Seabed soil is cut by water jets along four hollow legs, and this part forms a single jet. It screws into a G 3/4 socket, 26 mm long with a flat 38 mm face, that is welded into the leg. Seawater arrives at 16 bar, and the pump can spare no more than 7.4 m3/h for each jet. The water carries some sand, so worn ones are changed on deck with an ordinary spanner. There are 26 on a leg, which makes 104 a year.

The flow limit sets the bore. At 16 bar seawater leaves at about 56 m/s, and a 7 mm hole passes 38.5 mm² × 56 m/s = 7.7 m3/h in theory, or about 7 if entry losses cost a tenth; an 8 mm hole would take 9. A 16 mm inlet runs to within 14 mm of the outlet. Its area is five times the jet's, so the water stays slow until the last short length, where wear is concentrated.

I turn it from 36 mm hexagon bar in 316. The bar's own flats give the spanner its grip, so nothing has to be milled on 104 pieces, and the stainless thread should still unscrew after a season.

The threaded shank is 22 mm, short of the socket's 26 mm. A 3 mm relief behind the hexagon lets it seat flat on the socket's face. The nose stands 36 mm out and tapers to 24 mm.

The model, in CadQuery:

```python
"""Nozzle."""

import math
import cadquery as cq

NOZZLE_THREAD = 26.4
NOZZLE_SHANK, NOZZLE_AF, NOZZLE_HEX, NOZZLE_L, NOZZLE_TIP, NOZZLE_BORE, NOZZLE_INLET, NOZZLE_THROAT = 22, 36, 14, 36, 24, 7, 16, 14
RELIEF_D, RELIEF_W = 23.6, 3


def turn(profile):
    """Revolves (radius, z) corners about z."""
    return cq.Workplane("XZ").polyline(profile).close().revolve(360, (0, 0, 0), (0, 1, 0))


thread, flats = NOZZLE_THREAD / 2, NOZZLE_AF / 2
body = turn([(0, -NOZZLE_SHANK), (thread - 1.5, -NOZZLE_SHANK), (thread, 1.5 - NOZZLE_SHANK), (thread, -RELIEF_W), (RELIEF_D / 2, -RELIEF_W), (RELIEF_D / 2, 0), (flats - 1, 0),
             (flats - 1, NOZZLE_L - 12), (NOZZLE_TIP / 2, NOZZLE_L), (0, NOZZLE_L)])

inlet, throat = NOZZLE_INLET / 2, NOZZLE_L - NOZZLE_THROAT
drilled = turn([(0, -NOZZLE_SHANK), (inlet, -NOZZLE_SHANK), (inlet, throat), (0, throat + inlet / math.tan(math.radians(59)))])
bore = cq.Workplane("XY", origin=(0, 0, -NOZZLE_SHANK)).circle(NOZZLE_BORE / 2).extrude(NOZZLE_SHANK + NOZZLE_L)

result = (
    cq.Workplane("XY")
    .polygon(6, NOZZLE_AF / math.cos(math.radians(30)))
    .extrude(NOZZLE_HEX)
    .union(body)
    .cut(drilled)
    .cut(bore)
)
```
